This wheel drives a 1 kg floor robot. Two sit on one level axle in a small turret that also swivels about a vertical axis. Distances run outward from that axis: the turret's side ends at 11 mm, the tyre's mid-plane lies at 14.25 mm, and the axle ends at 15.5 mm. The axle's end is 2.5 mm steel, knurled, and the wheel goes on from outside. A round wall of 19.2 mm radius surrounds the turret. The soft tyre is 4.4 mm wide, with a free bore of 14.6 mm and a groove inside, 1.5 mm wide at its mouth and 0.6 mm deep; it must not creep off while the turret scrubs round. A wheel carries 2.1 N, and up to 170 mNm if it catches on something and stalls the motor. There is hair and dust about, and 400,000 are made a year.

Acetal suits a small pressed hub: it is stiff and holds its grip. The wheel is injection moulded and parted at the crest of its rim.

The hub is 5.6 mm across. Its bore of 2.47 mm has 0.03 mm of interference, and the axle's knurl carries the torque: 170 mNm at 1.25 mm radius is 136 N, or about 5 MPa of shear round the bore, which acetal bears easily. The bore is blind and 4.3 mm deep. Its floor stops on the axle's end, which sets the track without a gauge and leaves 0.2 mm between hub and turret.

The rim is 15 mm across, so the tyre is stretched by about 2.5 %. A bead 0.5 mm high runs round its middle and sits in the tyre's groove; it takes the side load of scrubbing. A 1.6 mm web joins hub and rim, and keeps the section near the rim's 1.5 mm so that it cools evenly.

CAD program (CadQuery, mm):

```python
"""Drive wheel. Its axle lies along z; z = 0 is the tyre's mid-plane, 14.25 mm from the turret's swivel axis, and +z points outward."""

import cadquery as cq

thin_wall = 1.6
lead_in, play = 0.3, 0.2
axle_d = 2.5
press_fit = 0.03
turret_w = 22
drive_rim_d = 15
drive_tyre_w = 4.4
drive_track = 28.5
bead_h = 0.5  # keys each tyre on its rim
axle_l = 31


def turned(points):
    """Revolves a section of (r, z) points about z."""
    return cq.Workplane("XZ").polyline(points).close().revolve(360, (0, 0, 0), (0, 1, 0))


def bore(d, mouth_z, end_z, lead=lead_in):
    """A cored hole with a lead-in at its mouth."""
    return turned([(0, mouth_z), (d / 2 + lead, mouth_z), (d / 2, mouth_z + lead), (d / 2, end_z), (0, end_z)])


def wheel_section(rim_d, w, hub, hub_ends, web):
    """Hub, web and a rim with a bead that keys the tyre."""
    r, h, inner = rim_d / 2, w / 2, rim_d / 2 - 1.5

    def half(s, end):
        return [
            (0, end),
            (hub / 2 - 0.1, end),
            (hub / 2, s * web / 2),
            (inner - 0.1, s * web / 2),
            (inner, s * h),
            (r - 0.05, s * h),
            (r, s * 0.7),
            (r + bead_h - 0.02, s * 0.4),
        ]

    return half(-1, hub_ends[0]) + [(r + bead_h, 0)] + half(1, hub_ends[1])[::-1]


inner_end = (turret_w - drive_track) / 2 + play
wheel = turned(wheel_section(drive_rim_d, drive_tyre_w, 5.6, (inner_end, drive_tyre_w / 2), thin_wall))
result = wheel.cut(bore(axle_d - press_fit, inner_end, (axle_l - drive_track) / 2))  # it bottoms on the axle's end
```
